Cover for the left end of a humanoid robot's waist drive. Datum: x = 0 is the pelvis's middle, y points forward, z = 0 is the height of the hip's roll axis.

- Fixed to a side plate with its outer face at x = -58, tapped M3 at (y, z) = (-54, 108) and (-49, 122).
- The plate's rim has a radius of 62 round the waist axis (22, 106). Behind y = -40 the plate runs on rearward, and its top edge falls from z = 139 there to z = 86 at y = -84.
- A sensor cap 40 across on the waist axis reaches x = -64.5. Motor leads bow out to x = -75.
- The torso's column, 80 across round x = 0, leans past.
- The hip swings about a fore-and-aft axis at x = -59, z = 0. Its flat top, 54 from that axis, comes up under the hood at 50 degrees outward.
- Pelvis covers end at z = 86.4 beside the plate, and slope down outward.
- Soot, drips and light knocks; no load.
- Two a year.

The hood must be deep enough for the leads, yet leave room for a hip that swings up beneath it. At two a year a mould is out of the question, so it is laser-sintered in PA12 and painted.

It is a shell with 2.5 mm walls, open toward the plate. Its outer face stands at x = -79, which leaves 1.5 mm beside the leads. The inner edge wraps over the plate's rim and ends at x = -41, 1 mm from the column. Behind y = -40 and below z = 131 that edge is cut back to x = -58, where the plate runs on.

The underside is 2 mm thick and slants at 50 degrees, the hip's own angle when fully out, and clears its top by 1 mm. A slot 34 wide through this floor, out to x = -66, makes room below the sensor cap. Two posts 10.5 across stand on the plate, with 2 mm of nylon under each screw head and a well for the key.

The part in FreeCAD (millimetres):

```python
"""Left waist hood."""

import math
import FreeCAD as App
import Part
from FreeCAD import Vector

SKIN = 2.5  # wall of the sintered covers
CLEAR = 3.4  # M3, ISO 273 medium
HEAD = 5.5  # M3, ISO 4762


def spline(points, start, end):
    """A smooth cubic curve through points at the parameters 0, 1, 2..., with the given end derivatives."""
    first, last = points[0] + start * (1 / 3), points[-1] - end * (1 / 3)
    rest = [p * 6 for p in points[1:-1]]
    rest[0] = rest[0] - first * 1.5
    rest[-1] = rest[-1] - last * 1.5
    diagonal = [3.5] + [4.0] * (len(rest) - 2) + [3.5]
    for i in range(1, len(rest)):
        f = 1 / diagonal[i - 1]
        diagonal[i] -= f
        rest[i] = rest[i] - rest[i - 1] * f
    poles = [rest[-1] * (1 / diagonal[-1])]
    for i in range(len(rest) - 2, -1, -1):
        poles.append((rest[i] - poles[-1]) * (1 / diagonal[i]))
    poles = [points[0], first] + poles[::-1] + [last, points[-1]]
    knots = [float(k) for k in range(len(points))]
    mults = [4] + [1] * (len(points) - 2) + [4]
    curve = Part.BSplineCurve()
    curve.buildFromPolesMultsKnots(poles, mults, knots, False, 3)
    return curve


def section(x, y0, y1, z0, z1, n):
    """The outline across X at x: y0 to y1 wide, z0 to z1 high. n: 2 an ellipse, 3 full, 6 nearly square."""
    y, half, mid, edges = (y0 + y1) / 2, (y1 - y0) / 2, (z0 + z1) / 2, []
    for high in (z1 - mid, z0 - mid):
        fine = []
        for k in range(401):
            t = k * math.pi / 400
            rise = abs(math.sin(t)) ** (2 / n) if 0 < k < 400 else 0
            fine.append(Vector(x, y + half * math.copysign(abs(math.cos(t)) ** (2 / n), math.cos(t)), mid + high * rise))
        run = [0]
        for a, b in zip(fine, fine[1:]):
            run.append(run[-1] + (b - a).Length)
        points, i = [fine[0]], 0
        for k in range(1, 12):
            s = run[-1] * k / 12
            while run[i + 1] <= s:
                i += 1
            points.append(fine[i] + (fine[i + 1] - fine[i]) * ((s - run[i]) / (run[i + 1] - run[i])))
        points.append(fine[-1])
        way = Vector(0, 0, math.copysign(run[-1] / 12, high))
        edges.append(spline(points, way, way * -1).toShape())
    return Part.Wire(edges)


def even(rows):
    """Rows at even steps, on curves that pass through the given ones and never overshoot them: a loft through uneven sections bulges."""
    steps = [math.hypot(b[0] - a[0], max(abs(v - u) for u, v in zip(a[1:5], b[1:5]))) for a, b in zip(rows, rows[1:])]
    rates = [[(v - u) / h for u, v in zip(a, b)] for a, b, h in zip(rows, rows[1:], steps)]
    slopes = [rates[0]]
    for a, b in zip(rates, rates[1:]):
        slopes.append([2 * p * q / (p + q) if p * q > 0 else 0 for p, q in zip(a, b)])
    slopes.append(rates[-1])
    out, count = [], min(max(round(sum(steps) / 15), 20), 40)
    for i in range(count):
        s, k = i * sum(steps) / (count - 1), 0
        while k < len(steps) - 1 and s > steps[k]:
            s, k = s - steps[k], k + 1
        t, h = s / steps[k], steps[k]
        out.append([
            (1 + 2 * t) * (1 - t) ** 2 * a + t * (1 - t) ** 2 * h * p + t * t * (3 - 2 * t) * b + t * t * (t - 1) * h * q
            for a, b, p, q in zip(rows[k], rows[k + 1], slopes[k], slopes[k + 1])
        ])
    return out


def body(rows, wall=0.0):
    """A smooth solid along X through rows (x, y0, y1, z0, z1, n).
    With wall: the room inside, which runs 1 past the open start and stops short of the end by the wall."""
    if wall:
        inner = []
        for k, r in enumerate(rows):
            a, b = rows[max(k - 1, 0)], rows[min(k + 1, len(rows) - 1)]
            x = r[0] - (1 if k == 0 else wall if k == len(rows) - 1 else 0)
            sides = [r[i] + wall * math.hypot(1, (b[i] - a[i]) / (b[0] - a[0])) * (1 if i % 2 else -1) for i in range(1, 5)]
            inner.append((x, *sides, r[5]))
        rows = inner
    return Part.makeLoft([section(*r) for r in even(rows)], True, False, False, 8)


def below(top):
    """All that lies under the height top."""
    return Part.makeBox(2 * FAR, 2 * FAR, FAR + top, Vector(-FAR, -FAR, -FAR))


def screw_cylinders(d, z0, z1):
    """Cylinders on the hood's screws, from z0 to z1 outward of the joint face."""
    return [Part.makeCylinder(d / 2, z1 - z0, Vector(CHEEK_X + z0, y, z), Vector(1, 0, 0)) for y, z in HOOD_SCREWS]


FAR = 400  # a cut that runs right through
ROLL_X = 59
WAIST_AT = (22, 106)
DECK_Z = 90
CHEEK_X = 58
HOOD_X = 41
ROLL_OUT = 50
HOOD_SCREWS = ((-54, 108), (-49, 122))
HOOD_GRIP = 2
HOOD_ROWS = [(HOOD_X, -73, 88, 40, 172, 2.4), (CHEEK_X, -70, 88, 40, 172, 2.4), (71, -58, 76, 50, 162, 2.3), (79, -34, 50, 72, 140, 2.1)]
HIP_TOP = 42
HIP_CAP_T = 12


def make_right_waist_hood():
    """Covers the right end of the waist drive, at positive x; the left hood is its mirror image. Its underside slants over the hip's flat top when the hip rolls fully out."""
    rolled = App.Placement(Vector(ROLL_X, 0, 0), App.Rotation(Vector(0, 1, 0), -ROLL_OUT)).toMatrix()
    under = HIP_TOP + HIP_CAP_T + 1

    hood = body(HOOD_ROWS).cut(below(under).transformed(rolled))
    room = body(HOOD_ROWS, SKIN).cut(below(under + 2).transformed(rolled))
    room = room.cut(screw_cylinders(10.5, 0, 40))
    hood = hood.cut(room)
    hood = hood.cut(below(DECK_Z))
    hood = hood.cut(Part.makeBox(CHEEK_X, FAR - 40, 131, Vector(0, -FAR, 0)))

    # room for the rotor's sensor
    y, z = WAIST_AT
    a, b, c, d = Vector(0, y - 17, 0), Vector(0, y + 17, 0), Vector(0, y + 17, z), Vector(0, y - 17, z)
    slot = Part.Wire([
        Part.makeLine(a, b),
        Part.makeLine(b, c),
        Part.Arc(c, Vector(0, y, z + 17), d).toShape(),
        Part.makeLine(d, a),
    ])
    hood = hood.cut(Part.Face(slot).extrude(Vector(66, 0, 0)))

    # Clearance holes, counterbored
    hood = hood.cut(screw_cylinders(CLEAR, 0, HOOD_GRIP))
    hood = hood.cut(screw_cylinders(HEAD + 0.8, HOOD_GRIP, HOOD_GRIP + 40))
    return hood.removeSplitter()


piece = make_right_waist_hood()

result = piece.mirror(Vector(0, 0, 0), Vector(1, 0, 0))
Part.show(result)
```
